Inside a robot's forearm a slim shaft takes the drive from a gear box at the rear to the wrist at the front. Zero is the outer face of the rear bearing. Both bearings are 8 × 16 × 5 mm, at 0 to 5 and 158 to 163. A wheel with an 8 mm bore, pressed on over a 2 × 6 mm key, sits at 7 to 15; a small gear, slid on by hand over a like key and held by a set screw, at 164 to 179. Grease seals for a 10 mm shaft run at 19 to 22 and 153 to 156. The housings leave room from -1 to 180. The shaft turns at up to 2,700 rpm and passes 2.6 N m at peak, gear friction included. The front bearing has to go in last, without pushing on the rear one. We need 2,000 a year.

Torque is small, so the bearings and seals set the diameters. The shaft is turned from 42CrMo4, 179 mm long, with 8 mm ends and a 9.92 mm middle that serves as the track for both seals. The track is hardened and ground.

At the rear keyway the sound core is about 6.8 mm, and 2.6 N m makes some 42 MPa of shear. Between wheel and gear the shaft winds up by about 0.3°.

The two ends are ground differently. The rear is 8.008 mm, so that bearing and wheel press on tight, with the wheel against the shoulder at 15 mm. The front is 7.99 mm: its bearing slides on freely, and the gear can be pushed on by hand. The shaft's step lies at 157.5 mm, half a millimetre behind the bearing's rear face. With the step at 158 mm there is no gap: a shaft that is a tenth too long meets the bearing before it is home, and the push goes on to the rear one. A short taper leads up to the front end of the seal track.

Both keyways are milled 1.2 mm deep.

CAD program (build123d, mm):

```python
"""Drive shaft, along Z with its front end up. The brief's zero, the outer face of the rear bearing, is at z = 396."""

from collections import namedtuple
from math import acos, atan2, copysign, cos, dist, radians, sin, tan, tau
from build123d import *
from build123d import draft as taper

KEYS = {8: (2, 1.2, 1), 14: (5, 3, 2.3), 16: (5, 3, 2.3), 22: (6, 3.5, 2.8), 62: (2, 1.2, 1)}  # by shaft diameter: width, depth in shaft, in hub; this shaft uses the entry for 8, DIN 6885
DRILL_POINT = 140
SHAFT_BEARING = (8, 16, 5)
SHAFT_SEAL = (10, 14, 3)
FOREARM_FRONT = 560
J5_BOX_X = 390


def tangents(outline):
    """For each circle of an outline: where its arc starts, its middle, where it ends, its radius and its angle."""
    normals = [atan2(b[1] - a[1], b[0] - a[0]) - acos((a[2] - b[2]) / dist(a[:2], b[:2])) for a, b in zip(outline, outline[1:] + outline[:1])]
    arcs = []
    for (x, y, r), first, last in zip(outline, normals[-1:] + normals[:-1], normals):
        turn = (last - first) % tau if r > 0 else -((first - last) % tau)
        arcs.append((*[(x + r * cos(first + turn * t), y + r * sin(first + turn * t)) for t in (0, 0.5, 1)], r, turn))
    return arcs


def sketch(outline, plane=Plane.XY, z=0):
    with BuildSketch(plane.offset(z)) as drawn:
        if len(outline) == 1:
            with Locations(outline[0][:2]):
                Circle(outline[0][2])
        else:
            arcs = tangents(outline)
            with BuildLine():
                for (start, middle, end, r, _), following in zip(arcs, arcs[1:] + arcs[:1]):
                    if r:
                        ThreePointArc(start, middle, end)
                    Line(end, following[0])
            make_face()
    return drawn.sketch


def pad(outline, z0, z1, plane=Plane.XY, draft=0, edge=0):
    """The outline extruded from z0 to z1, where it is smaller by its draft and has a rounded edge."""
    way = plane.z_dir * copysign(1, z1 - z0)
    with BuildPart() as p:
        extrude(sketch(outline, plane, z0), abs(z1 - z0), dir=way)
        if draft:
            taper([f for f in p.faces() if abs(f.normal_at().dot(way)) < 0.5], Plane(plane.offset(z0).origin, z_dir=way), draft)
        if edge:
            fillet(p.faces().sort_by(Axis((0, 0, 0), way))[-1].edges(), edge)
    return p.part


def chamfered(profile):
    """The points (radius, z) of a turned profile that is given as (diameter, z, chamfer)."""
    points, out = [Vector(p[0] / 2, p[1]) for p in profile], []
    for k, (p, here) in enumerate(zip(profile, points)):
        near = (points[k - 1], points[(k + 1) % len(points)])
        out += [here + (q - here).normalized() * p[2] for q in near] if len(p) > 2 and p[2] else [here]
    return [(q.X, q.Y) for q in out]


def turned(profile, plane=Plane.XY):
    with BuildPart() as p:
        with BuildSketch(Plane(plane.origin, plane.x_dir, -plane.y_dir)):
            Polygon(*chamfered(profile), align=None)
        revolve(axis=Axis(plane.origin, plane.z_dir))
    return p.part


def ring(bore, outside, z0, z1, edge=0):
    return [(bore, z0, edge * bool(bore)), (outside, z0, edge), (outside, z1, edge), (bore, z1, edge * bool(bore))]


Feature = namedtuple("Feature", "kind name where size depth top more")


def pocket(name, outline, depth, top=0, tool=0):
    return Feature("pocket", name, outline, tool, depth, top, None)


def cutters(plane, f):
    """What one feature takes away."""
    if f.kind in ("face", "pocket"):
        return [pad(f.where, -f.top - f.depth, -f.top, plane)]
    d, z = f.size, -f.depth
    point = lambda across: across / 2 * tan(radians(90 - DRILL_POINT / 2))
    if f.kind == "seat" and f.more[1]:
        profile = [(0, z), (d, z), (d, -f.more[1]), (d + 2 * f.more[1], 0), (0, 0)]
    elif f.kind in ("tap", "ream"):
        core, deep = f.more
        profile = [(0, -deep - point(core)), (core, -deep), (core, z), (d, z), (d, 0), (0, 0)]
    elif f.kind == "groove":
        profile = ring(f.more, d, z, 0)
    elif f.kind == "cone":
        profile = [(0, z), (d, 0), (0, 0)]
    else:
        profile = [(0, z - point(d) * (f.kind == "drill")), (d, z), (d, 0), (0, 0)]
    tool = turned(profile)
    return [tool.moved(plane.location * Pos(x, y, -f.top)) for x, y in f.where]


def machine(*sides):
    """Cuts the features of each side from the part that is being built."""
    for plane, features in sides:
        for f in features:
            add(cutters(plane, f), mode=Mode.SUBTRACT, clean=False)


def key_seat(d, z0, z1):
    """The side from which a shaft's keyway is milled, DIN 6885."""
    width, deep, _ = KEYS[d]
    slot = [(z0 + width / 2, 0, width / 2), (z1 - width / 2, 0, width / 2)]
    return Plane((d / 2, 0, 0), (0, 0, 1), (1, 0, 0)), [pocket("keyway", slot, deep + 0.2, -0.2, tool=width - (1 if width > 2 else 0.5))]


def lathe_piece(profile, *sides):
    with BuildPart() as p:
        add(turned(profile))
        machine(*sides)
    return p.part


SHAFT_WHEEL_X, WRIST_GEAR_X, SHAFT_END, SHAFT_TRACK = J5_BOX_X + 13, FOREARM_FRONT + 1, SHAFT_BEARING[0] + 0.008, SHAFT_SEAL[0] - 0.08  # the pressed end is m5, the seals' track h11
SHAFT_NOSE = SHAFT_BEARING[0] - 0.01  # g6: the front bearing slides on it, and stays 0.5 clear of the step
DRIVE_SHAFT = [(0, J5_BOX_X + 6), (SHAFT_END, J5_BOX_X + 6, 0.3), (SHAFT_END, SHAFT_WHEEL_X + 8), (SHAFT_TRACK, SHAFT_WHEEL_X + 8), (SHAFT_TRACK, FOREARM_FRONT - 7.5), (9.2, FOREARM_FRONT - 6.5),
               (SHAFT_NOSE, FOREARM_FRONT - 6.5), (SHAFT_NOSE, FOREARM_FRONT + 15, 0.3), (0, FOREARM_FRONT + 15)]
DRIVE_SHAFT_KEYS = [(8, x + 1, x + 7) for x in (SHAFT_WHEEL_X, WRIST_GEAR_X)]

result = lathe_piece(DRIVE_SHAFT, *[key_seat(*key) for key in DRIVE_SHAFT_KEYS])
```
